Design a folding propeller blade for a spraying drone, for the rotors that turn clockwise seen from above. Two blades make a propeller, which must lift 36 N at 3,400 rpm in hover and 74 N at 4,900 rpm in short bursts.

The blade swings on a pivot 24 mm from the shaft. A knurled aluminium bush, 13 mm across and 10 mm high, will be fixed in it there, between 15 mm washers. The hub's block stands 12.5 mm from the pivot, towards the shaft. Tips must stay within 320 mm of the shaft, as the next rotor is 658 mm away.

Blades get knocked in vans and sprayed with chemicals, and renters will want cheap spares. Our plastics side can't run carbon-filled compounds. Quantity: 1,200 a year.

Spares have to be cheap and alike, which points to a moulding. With carbon filling ruled out, it is PA6 with 30% glass, and the root is sized for that.

The root is an eye 24 mm across and 10 mm thick, with the bush moulded in. It clears the hub's block by 0.5 mm. A 40 g blade with its weight at 126 mm pulls 1,330 N at 4,900 rpm. On the 11 x 10 mm beside the bush that averages 12 MPa. Bending and notches raise it to an estimated 47 MPa, above the 40 or so that damp nylon bears in fatigue, so a spin test must clear it.

Outboard of the bush the neck is cored from below, so that it doesn't sink in the mould. Two side ribs, nearly 5 mm wide, carry the pull on into the blade.

The tip runs at 303.5 mm. The chord is widest, about 55 mm, near the root, and the pitch falls from 18 degrees there to 6 near the tip, as the speed rises. Edges are 0.9 mm or thicker, so that they fill.

The part in CadQuery (millimetres):

```python
"""Blade CW."""

import math
import cadquery as cq

BOTH = (1, -1)
PIVOT_R = 24
BUSH_D = 13
ROOT_R, ROOT_T, ROOT_L, ROOT_DRAFT, PROP_R = 12, 10, 9, 1, 303.5
EYE_R, CORE_W, CORE_R, CORE_L, CORE_FLOORS = 8, 14.5, 1, 32, (3, 3.2, 4.4, 5.2, 6)  # the neck is cored out from below
CAMBER, BLADE_SPANS = 0.04, (slice(0, 8), slice(7, 16), slice(15, 19))  # the rows of neck, span and winglet
BLADE_ROWS = [(PIVOT_R + ROOT_L, ROOT_R, -ROOT_R, 0, 0, ROOT_T, ROOT_T), (36, 12, -12.1, 0, -0.1, 9.5, 8.6),
              (42, 12.2, -13.4, 0.3, -1.1, 7.2, 5), (49, 13, -18.3, 1.5, -4.2, 5.2, 2.6), (58, 14.9, -26.9, 3.4, -8.7, 4.3, 1.3),
              (66, 16.8, -32.2, 4.7, -11.1, 4.3, 1), (73, 18.2, -33.1, 5.4, -11.5, 4.2, 0.9), (76, 18.6, -33.2, 5.6, -11.6, 4.2, 0.9),
              (92, 19.8, -32, 6, -10.8, 4, 0.9), (115, 19.8, -30, 5.9, -9, 3.8, 0.9), (145, 18.4, -27.4, 5.3, -6.6, 3.4, 0.9),
              (180, 16.4, -24.3, 4.4, -4.3, 3, 0.9), (215, 14.2, -21.2, 3.5, -2.7, 2.6, 0.9), (248, 12, -18.3, 2.7, -1.6, 2.2, 0.9),
              (272, 10.3, -16.2, 2.1, -1.1, 2, 0.9), (287, 9.3, -14.9, 1.7, -0.8, 1.8, 0.9), (295, 8.7, -14.2, 1.5, -0.1, 1.7, 1),
              (300, 8.2, -13.8, 1.5, 2.4, 1.7, 1.3), (PROP_R, 7.6, -13.5, 1.8, 6, 1.8, 1.5)]


def camber_point(row, t):
    """The point of a blade section's mean line, t running from the leading to the trailing edge."""
    r, lead_y, trail_y, lead_z, trail_z = row[:5]
    arch = CAMBER * (lead_y - trail_y) * min(1, (r - BLADE_ROWS[0][0]) / 30) ** 2
    return cq.Vector(r - PIVOT_R, lead_y + (trail_y - lead_y) * t, lead_z + (trail_z - lead_z) * t + 4 * arch * t * (1 - t))


AEROFOIL = [(0, 0), (0.05, 0.5), (0.15, 0.86), (0.32, 1), (0.55, 0.8), (0.78, 0.43), (1, 0)]  # share of the chord, share of the thickness


def blade_section(row):
    """Its edges are drafted both ways from the mean line."""
    thickness, land = row[5:]

    def skin(t, share, side):
        back = ((t == 1) - (t == 0)) * land / 2 * math.tan(math.radians(ROOT_DRAFT))
        return camber_point(row, t) + cq.Vector(0, back, side * (land + (thickness - land) * share) / 2)

    upper, lower = (cq.Edge.makeSpline([skin(t, share, side) for t, share in AEROFOIL], parameters=[t for t, _ in AEROFOIL]) for side in BOTH)
    nose, tail = (camber_point(row, t) for t in (0, 1))
    return cq.Wire.assembleEdges([upper, cq.Edge.makeLine(upper.endPoint(), tail), cq.Edge.makeLine(tail, lower.endPoint()), lower,
                                  cq.Edge.makeLine(lower.startPoint(), nose), cq.Edge.makeLine(nose, upper.startPoint())])


def blade_root():
    outboard = cq.Workplane("YZ", origin=(ROOT_L, 0, 0)).rect(4 * ROOT_R, 4 * ROOT_R).extrude(2 * ROOT_R)
    return (
        cq.Workplane("XY")
        .moveTo(0, ROOT_R)
        .threePointArc((-ROOT_R, 0), (0, -ROOT_R))
        .lineTo(2 * ROOT_L, -ROOT_R)
        .lineTo(2 * ROOT_L, ROOT_R)
        .close()
        .extrude(ROOT_T / 2, both=True, taper=ROOT_DRAFT)
        .cut(outboard)
    )


def blade_pocket():
    """It lies outboard of the bush. The eye stays solid, and runs on along the pull as two ribs that fade out into the neck."""
    neck = cq.Solid.makeLoft([blade_section(row).translate(cq.Vector(0, 0, -floor)) for row, floor in zip(BLADE_ROWS, CORE_FLOORS)])
    # the corners between the eye and the long sides are rounded with CORE_R
    side = CORE_W / 2
    corner_x = math.sqrt((EYE_R + CORE_R) ** 2 - (side - CORE_R) ** 2)
    eye_x, eye_y = (v * EYE_R / (EYE_R + CORE_R) for v in (corner_x, side - CORE_R))
    plan = (
        cq.Workplane("XY", origin=(0, 0, -ROOT_T))
        .moveTo(corner_x, -side)
        .lineTo(CORE_L - CORE_R, -side)
        .tangentArcPoint((CORE_L, -side + CORE_R), relative=False)
        .lineTo(CORE_L, side - CORE_R)
        .tangentArcPoint((CORE_L - CORE_R, side), relative=False)
        .lineTo(corner_x, side)
        .tangentArcPoint((eye_x, eye_y), relative=False)
        .threePointArc((EYE_R, 0), (eye_x, -eye_y))
        .tangentArcPoint((corner_x, -side), relative=False)
        .close()
        .extrude(1.5 * ROOT_T, taper=ROOT_DRAFT)
    )
    return cq.Workplane(obj=neck).union(blade_root().translate((0, 0, -CORE_FLOORS[0]))).intersect(plan)


def make_blade_ccw():
    """The pivot is the origin; the blade points along x and leads toward +y. Pull and flap moment are 640 N and 0.9 N m in hover, 1,330 and 1.4
    at full thrust, 1,670 and 1.6 at 5,500 rpm; with its notches the root then sees 24, 47 and 57 MPa."""
    blade = blade_root()
    for span in BLADE_SPANS:
        blade = blade.union(cq.Workplane(obj=cq.Solid.makeLoft([blade_section(row) for row in BLADE_ROWS[span]])))
    return blade.cut(blade_pocket()).cut(cq.Workplane("XY").cylinder(ROOT_T, BUSH_D / 2))


result = make_blade_ccw().mirror("XZ")
```
